A satellite antenna stands on a thin mast above one arm of a drone, and needs a foot. The arm offers a round aluminium socket, 56 mm across, with 31 mm of free length. It may not be drilled, since the same socket serves all six arms. The mast is a tube 8 mm across that stands upright over the socket's axis, its lower end 32 mm above that axis. Mast and antenna together weigh under 0.1 kg, and see 1.5 g in flight. The antenna's heading must be set once and then stay, and the mast must come out for repair. 100 a year.

Without a hole in the socket, the foot has to grip it. I use a slit ring of 64 mm outside and 56 mm bore, 14 mm thick, so it takes less than half of the free length.

A 3 mm slit runs through an ear at the bottom, where one M3 screw closes it; clearance hole and thread are in the ring itself, so no nut is needed. The boss on top reaches 46 mm above the axis. Its flat-bottomed 8.1 mm hole is 14 mm deep and ends 4 mm short of the socket. An M3 set screw from the side holds the mast's height and heading, and lets it go again.

The load is about 1.5 N, so 6061-T6 is ample. At 100 a year I mill the outline from plate, with no tooling.

The part in build123d (millimetres):

```python
"""Mast clamp."""

import math
from typing import NamedTuple
from build123d import *

DOWN = (0, 0, -1)
OUT = (1, 0, 0)
RIGHT = (0, -1, 0)
COARSE = {3: 0.5, 4: 0.7, 5: 0.8, 6: 1, 8: 1.25}
CLEAR = {3: 3.4, 4: 4.5, 5: 5.5, 6: 6.6, 8: 9}
LEAD_IN = 0.5


class Bore(NamedTuple):
    """A hole from `at` along `way`. kind: drill, flat (flat-bottomed), ream, bore or tap; lead: the chamfer at its mouth."""

    at: tuple
    way: tuple
    d: float
    depth: float
    kind: str = "drill"
    lead: float = 0
    fine: float = 0

    @property
    def pitch(self):
        return self.fine or COARSE[self.d]


SOCKET_D = 56
SLIT = 3
MAST_D = 8
MAST_Z = (32, 128)
MAST_CLAMP_T = 14
MAST_RING_D = 64
MAST_BOSS = (9, 46)
MAST_EAR = (8, -42)
MAST_TAP = Bore((0, MAST_BOSS[0], 40), RIGHT, 3, MAST_BOSS[0] - MAST_D / 2 + 1, "tap")
MAST_CLAMP_HOLES = [Bore((-MAST_CLAMP_T / 2, 0, 0), OUT, SOCKET_D, MAST_CLAMP_T + 1, "bore", LEAD_IN), Bore((0, 0, MAST_BOSS[1]), DOWN, MAST_D + 0.1, MAST_BOSS[1] - MAST_Z[0], "flat"),
                    Bore((0, MAST_EAR[0], -37.5), RIGHT, CLEAR[3], 8), Bore((0, 0, -37.5), RIGHT, 3, 10, "tap"), MAST_TAP]


def eared_ring(d, ears, radius):
    """A disc with ears (half width, where they end along y), blended into it."""
    with BuildSketch(mode=Mode.PRIVATE) as sketch:
        Circle(d / 2)
        for half, end in ears:
            with Locations((0, end / 2)):
                Rectangle(2 * half, abs(end))
        fillet([v for v in sketch.vertices() if abs(math.hypot(v.X, v.Y) - d / 2) < 1e-4 and abs(v.Y) > 1], radius)
    return sketch.face()


def rod(start, way, d, length, mode=Mode.ADD, end_d=None):
    plane = Plane(start, z_dir=way)
    add(Solid.make_cylinder(d / 2, length, plane) if end_d is None else Solid.make_cone(d / 2, end_d / 2, length, plane), mode=mode)


def block(x, y, z, radius=0, axis=Axis.Z, mode=Mode.ADD):
    """A box between the limits x, y and z, its edges along one axis rounded."""
    box = Solid.make_box(abs(x[1] - x[0]), abs(y[1] - y[0]), abs(z[1] - z[0]), Plane((min(x), min(y), min(z))))
    add(box.fillet(radius, box.edges().filter_by(axis)) if radius else box, mode=mode)


def span(size, middle=0):
    return (middle - size / 2, middle + size / 2)


def drawn(face, x, mode=Mode.ADD):
    """An end view (y, z) drawn out from x[0] to x[1]."""
    extrude(Plane.YZ.offset(x[0]) * face, x[1] - x[0], dir=OUT, mode=mode)


def bores(table):
    for hole in table:
        rod(hole.at, hole.way, hole.d, hole.depth, Mode.SUBTRACT)
        if hole.kind == "tap":
            rod(hole.at, hole.way, hole.d - hole.pitch, hole.depth + 3 * hole.pitch, Mode.SUBTRACT)
        if hole.lead:
            rod(hole.at, hole.way, hole.d + 2 * hole.lead, hole.lead, Mode.SUBTRACT, hole.d)


with BuildPart() as clamp:
    drawn(eared_ring(MAST_RING_D, [MAST_BOSS, MAST_EAR], 4.5), span(MAST_CLAMP_T))
    block(span(MAST_CLAMP_T), span(SLIT), (MAST_EAR[1], 0), mode=Mode.SUBTRACT)
    bores(MAST_CLAMP_HOLES)

result = clamp.part
```
